- Job: the top of a flat-pack aquarium cabinet. It carries a filled tank, 800 N for years, and may sag 2 mm at most.
- Datum: plate centre, x to the right, y to the rear.
- On top: a flat tank frame, 609 x 309 mm, centred. In it stand the tank's front and rear panes, 5 mm glass 294 mm high, centred on y = ±147.5.
- Below: two sides, 16 mm thick, centred on x = ±292, from y = -133 to 152. Two front panels from x = ±183 to ±302, y = -149 to -133. A rear rail from y = 126 to 142.
- The sides' ends take furniture bolts (6 mm wood thread, 11 mm long) at y = -64 and 96, and an 8 x 30 dowel at y = 16. The fronts take dowels at x = ±215, y = -141. Dowels stand 20 mm out of the plate.
- A door stop hangs below on two 3.5 mm wood screws, at x = 128 and 152, y = -122. They enter 11 mm.
- Damp room, spilled water. The top face must be unbroken.
- 20,000 a year.

The free front edge between the two front panels decides the thickness. The front half of the plate, taken as a simple beam of 366 mm with its 244 N share, sags 1.2 mm in 16 mm MDF. In 12 mm it would sag 2.8 mm. These are the sags of the first day. In a damp room creep can bring MDF to four times that, 1.2 x 4 = 4.8 mm, if the load follows the plate down. The tank cannot follow: its front pane stands above the front panels and, as a beam over the same 366 mm with the same 244 N, bends less than 0.01 mm. As the plate gives way, the load moves to the front panels, and that keeps the sag under 2 mm. Creep over the years still has to be tested, with the glass tank and not with loose weights.

I use moisture-resistant MDF, sawn, bored and lacquered white on all faces. It takes lacquer on its sawn edges, and a 0.5 mm chamfer removes the sharp corners, where the coat would be thin.

The outline is 610 x 310 mm, so the tank frame is supported to its edge and the plate stands 3 mm past the fronts at each end.

All bores are blind and enter from below: 5 mm pilots 12.5 mm deep for the four bolts, 8 mm holes 10 mm deep for the four dowels, and two 2.5 mm pilots for the stop. At least 3.5 mm of board stays above them, so water on the top finds no hole.

CAD program (FreeCAD, mm):

```python
"""Top plate, drawn upside down: its underside is the upper face, at z = 0, and x runs to the left."""

import FreeCAD as App
import Part
from FreeCAD import Vector

WIDTH = 610
DEPTH = 310
BOARD = 16
EDGE = 0.5  # chamfer round both faces of each panel
OVERHANG = 3  # of the plates at the ends; at the rear too
SETBACK = 6  # of the fronts, behind the plates' edge
REVEAL = 2  # the sides stand in behind the fronts
STOP_X, STOP_PITCH, STOP_BACK = 140, 24, 11  # door stop
FRONT_OUT = WIDTH / 2 - OVERHANG
FRONT_BACK = -DEPTH / 2 + SETBACK + BOARD  # inner face of fronts and door
SIDE_IN = FRONT_OUT - REVEAL - BOARD  # inner face of a side
BOLT_PILOT = 5
DOWEL_D = 8
DOWEL_IN = 10
BORE_DEEP = 12.5  # blind bores in a face
PILOT = 2.5  # for 3.5 mm wood screws
SIDE_CAMS, SIDE_DOWEL = (-64, 96), 16  # along a side's ends
FRONT_DOWEL = 215
HINGE_Y = FRONT_BACK - BOARD / 2
BOTH = (-1, 1)

SIDE_MID = SIDE_IN + BOARD / 2
STOP_SCREWS = [(STOP_X + s * STOP_PITCH / 2, FRONT_BACK + STOP_BACK) for s in BOTH]


def bores(points, diameter, depth):
    return [Part.makeCylinder(diameter / 2, depth, Vector(x, y, -depth)) for x, y in points]


plate = Part.makeBox(WIDTH, DEPTH, BOARD, Vector(-WIDTH / 2, -DEPTH / 2, -BOARD))
plate = plate.makeChamfer(EDGE, [e for e in plate.Edges if e.BoundBox.ZLength < 1])

holes = bores([(s * SIDE_MID, y) for s in BOTH for y in SIDE_CAMS], BOLT_PILOT, BORE_DEEP)
holes += bores([(s * SIDE_MID, SIDE_DOWEL) for s in BOTH]
               + [(s * FRONT_DOWEL, HINGE_Y) for s in BOTH], DOWEL_D, DOWEL_IN)
holes += bores([(-x, y) for x, y in STOP_SCREWS], PILOT, BORE_DEEP)

result = plate.cut(Part.makeCompound(holes))
Part.show(result)
```
